At the mouth of a steam vessel, 2,000 a year, a ring must give the lid a flat sealing face and take the closing load. Take the sealing face as z = 0 and the vessel's axis as centre. The vessel wall, 370 mm bore and 2 mm thick, joins at z = -70.

A soft lid seal bears between 187 and 204 mm radius. Below z = -20, two lugs at 45° and 225° fit against a 400 mm diameter; each is pulled up with 14 kN at 264 mm radius. A skirt round the cabinet's opening grips a 440 mm diameter between z = -17 and -14. A lid switch with an M8 x 1 neck, 8 mm long, screws in from below at 212 mm radius and 160°, and its 4 mm plunger passes through the face. Steam works at up to 126 °C and 1.4 bar; the loads are taken at 2.3 bar, where steam is at 137 °C.

Each lug twists the ring with 14 kN x (264 - 186) mm = 1.1 kN m about the thin vessel wall, and the seal needs a face that stays flat. So the ring is deep where the lugs pull: a 20 mm plate out to 440 mm, over a further 20 mm of hub at 400 mm, against which the lugs fit.

Below the hub a cone runs down over 24 mm to a neck 2 mm thick. It leads the load gradually into the wall, and the 6 mm of straight neck gives a butt weld between equal thicknesses.

The ring is turned from 304, like the vessel it is welded to. The sealing face is finished after welding, because welding the lugs would pull it out of flat. It runs from 186 to 219 mm radius, wider than the seal on both sides. The switch gets a thread 10 mm deep from below and a 4.5 mm hole for its plunger.

The model, in OpenSCAD:

```openscad
// Flange.

$fn = 360;

BORE = 370;
SHELL_T = 2;
FLANGE_D = 440;
FLANGE_T = 20;
SHELL_R = BORE / 2 + SHELL_T;
HUB_D = 400;
HUB_H = 20;
NECK_END = 70;
FLANGE_SECTION = [
    [BORE / 2, -NECK_END],
    [SHELL_R, -NECK_END],
    [SHELL_R, 6 - NECK_END],
    [HUB_D / 2, -FLANGE_T - HUB_H],
    [HUB_D / 2, -FLANGE_T],
    [FLANGE_D / 2, -FLANGE_T],
    [FLANGE_D / 2, -1],
    [FLANGE_D / 2 - 1, 0],
    [BORE / 2 + 1, 0],
    [BORE / 2, -1]
];
DOOR_SWITCH_AT = [212, 160];  // radius and bearing of the lid switch
eps = 0.01;

module door_switch_hole() {
    translate([0, 0, -eps]) {
        cylinder(r = 2.25, h = FLANGE_T + 2 * eps);
        cylinder(r = 4, h = 10 + eps);  // M8 x 1 for the lid switch
    }
}

difference() {
    rotate_extrude() polygon(FLANGE_SECTION);
    rotate([0, 0, DOOR_SWITCH_AT[1]])
        translate([DOOR_SWITCH_AT[0], 0, -FLANGE_T])
            door_switch_hole();
}
```
